- Job: grip a bundle of motor and encoder wires, 14 mm across, on each side of a robot's turning waist. Between the two grips the wires twist up to 170 degrees each way, so they must neither slide nor be cut by the cable tie that closes the grip.
- Support: a flat metal face, 14 mm from the middle of the bundle and parallel to it. The usable part is 12 mm across the wires and at least 14 mm along them. One support is a sheet bracket, the other a cast pillar.
- The bundle must stay at that 14 mm, as one support holds it on the turning axis.
- The wires already have their plugs on when they are laid in.
- Some grease and oil may reach it.
- Two for each robot, 800 a year.

Plugged wires cannot be threaded through a closed ring, so the cushion is a ring with a 1 mm slit on the side away from the support. It is opened, laid round the bundle and drawn shut by the tie.

The hole is 14 mm, like the bundle, with 3 mm of rubber round it to spread the tie's pressure. From the ring a tapering foot runs back to the support. It ends flat, 12 mm across with its rounded corners, 14 mm from the hole's centre. This face is glued on and sets the bundle's distance.

The cushion is 12 mm long. As the section is the same all along, it is cut by water jet from 12 mm NBR sheet, which stands grease, and no mould is needed. A laser would char and taper so thick a cut, and NBR gives off toxic fumes under it.

CAD program (build123d, mm):

```python
"""Waist cushion."""

import math
from build123d import *

def both(points):
    """The points and their images in the first axis, in order round the outline."""
    return [*points, *((u, -v, *rest) for u, v, *rest in reversed(points) if v)]


POST_GAP = 14
POST_NECK = 12
BUNDLES = {"Waist": 14, "Arm": 10, "Forearm": 7}  # across the wires at the robot's waist, at its shoulder and elbow, and in its forearm
CUSHION_WALL, CUSHION_LENGTH, CUSHION_SLIT = 3, 12, 1


def band(circles, inset=0.0):
    """The face inside tangents that run anticlockwise round circles (u, v, r); a negative r is a hollow."""
    circles = [(Vector(u, v), r - inset) for u, v, r in circles]
    if len(circles) == 1:
        return Face(Wire.make_circle(circles[0][1], Plane(circles[0][0])))
    normals = []
    for (a, ra), (b, rb) in zip(circles, circles[1:] + circles[:1]):
        normals.append(math.atan2((b - a).Y, (b - a).X) - math.acos((ra - rb) / (b - a).length))
    edges = []
    for k, (c, r) in enumerate(circles):
        start, end = normals[k - 1], normals[k]
        turn = (end - start) % math.tau if r > 0 else -((start - end) % math.tau)
        arc = [c + Vector(math.cos(a), math.sin(a)) * r for a in (start, start + turn / 2, end)]
        following, radius = circles[(k + 1) % len(circles)]
        edges += [Edge.make_three_point_arc(*arc), Edge.make_line(arc[2], following + Vector(math.cos(end), math.sin(end)) * radius)]
    return Face(Wire(edges))


def disc(circle, inset=0.0):
    return band([circle], inset)


def sharp(points):
    return Face(Wire.make_polygon(points))


def pierced(face, *holes):
    """The face less round holes (d, points) and other faces."""
    tools = [t for h in holes for t in ([h] if isinstance(h, Face) else [disc((u, v, h[0] / 2)) for u, v in h[1]])]
    return face.cut(*tools).face()


def sheet(face, thick):
    with BuildPart() as p:
        extrude(face, thick, dir=(0, 0, 1))
    return p.part


bundle = BUNDLES["Waist"]

r = bundle / 2 + CUSHION_WALL
outline = band([(0, 0, r), *both([(1 - POST_GAP, POST_NECK / 2 - 1, 1)])])

result = sheet(pierced(outline, (bundle, [(0, 0)]), sharp(both([(r + 1, CUSHION_SLIT / 2), (0, CUSHION_SLIT / 2)]))), CUSHION_LENGTH)
```
